- One of two opposed gripper fingers that hold a hanging turbine blade by its tenon; 3,000 a year.
- Datum, mm: tenon's centre line; x along the jaw's travel, z down from the jaw's face.
- Tenon: 12 along x, 14 across, reaching from z = 0 to 30. The blade's wider body starts at z = 31.
- Jaw when closed: face from x = 6 to 26, 40 wide, with M5 threads 8.5 deep at x = 16, 11 to each side. It opens by 12.
- A rubber pad, 14 x 29 and 2 thick, is bonded between finger and tenon, and is squeezed by 0.2.
- The blade weighs up to 3 kg. It must not swivel, and may stand up to 2 off centre when the jaws close.
- Coolant mist.

Flat fingers would hold the blade by friction alone and let it swivel, so each finger gets a slot that encloses the tenon's sides. The slot is 14.4 mm wide, 0.2 mm clear at each side. Its mouth flares to 19 mm, which catches a tenon up to 2.5 mm off centre and guides it in.

The slot's floor lies 7.8 mm from the centre line. With the 2 mm pad on it, the rubber is squeezed by 0.2 mm. The mouth lies 1 mm from the centre line, so two closed fingers stay 2 mm apart and the grip is always on the blade.

The block is 25 x 40 x 30 mm and ends 1 mm above the blade's body. It is sawn from 6061-T6 bar and milled, which suits one straight slot and two holes. The M5 heads sink 7 mm into the underside, so nothing stands out toward the blade.

The model, in FreeCAD:

```python
"""Finger."""

import FreeCAD as App
import Part
from FreeCAD import Vector

Z = Vector(0, 0, 1)
CLEARANCE = {3: 3.4, 4: 4.5, 5: 5.5, 6: 6.6, 8: 9, 10: 11, 12: 13.5, 16: 17.5, 20: 22}  # ISO 273
COUNTERBORE = {4: 7.6, 5: 9.5, 6: 11, 8: 15, 10: 20, 12: 20.5, 16: 25}
TENON = 12
FINGER = (20, 40, 30)
TENON_WIDE, FINGER_SLOT, FINGER_FLARE, FINGER_PAD, PAD_SQUEEZE = 14, 5, (4, 2.3), 2, 0.2

FINGER_HOLES = [((TENON + FINGER[0]) / 2, y) for y in (-22 / 2, 22 / 2)]


def prism(corners, z0, z1):
    points = [Vector(x, y, z0) for x, y in corners]
    return Part.Face(Part.makePolygon(points + points[:1])).extrude(Z * (z1 - z0))


def bolt_holes(seats, out, size, depth, sunk):
    """Clearance holes below each head's seat, and counterbores above it."""
    holes = [Part.makeCylinder(CLEARANCE[size] / 2, depth, seat, out * -1) for seat in seats]
    return holes + [Part.makeCylinder(COUNTERBORE[size] / 2, sunk, seat, out) for seat in seats]


SLOT_MOUTH, SLOT_FLOOR, SLOT_HALF = TENON / 2 - FINGER_SLOT, TENON / 2 + FINGER_PAD - PAD_SQUEEZE, TENON_WIDE / 2 + 0.2
SLOT_FLANK = [(SLOT_MOUTH, SLOT_HALF + FINGER_FLARE[1]), (SLOT_MOUTH + FINGER_FLARE[0], SLOT_HALF), (SLOT_FLOOR, SLOT_HALF)]


def make_finger():
    """Its flared slot centres the blade's tenon and keeps it from swivelling; a rubber pad on the slot's floor grips it.
    Here z points up, against the brief's: the jaw's face is z = 0, and the underside z = -30"""
    long, wide, high = FINGER
    part = Part.makeBox(TENON / 2 + long - SLOT_MOUTH, wide, high, Vector(SLOT_MOUTH, -wide / 2, -high))
    part = part.cut(prism([(x, -y) for x, y in SLOT_FLANK] + SLOT_FLANK[::-1], -high, 0))
    seats = [Vector(x, y, 7 - high) for x, y in FINGER_HOLES]
    return part.cut(bolt_holes(seats, Z * -1, 5, high, 7))


result = make_finger()
Part.show(result)
```
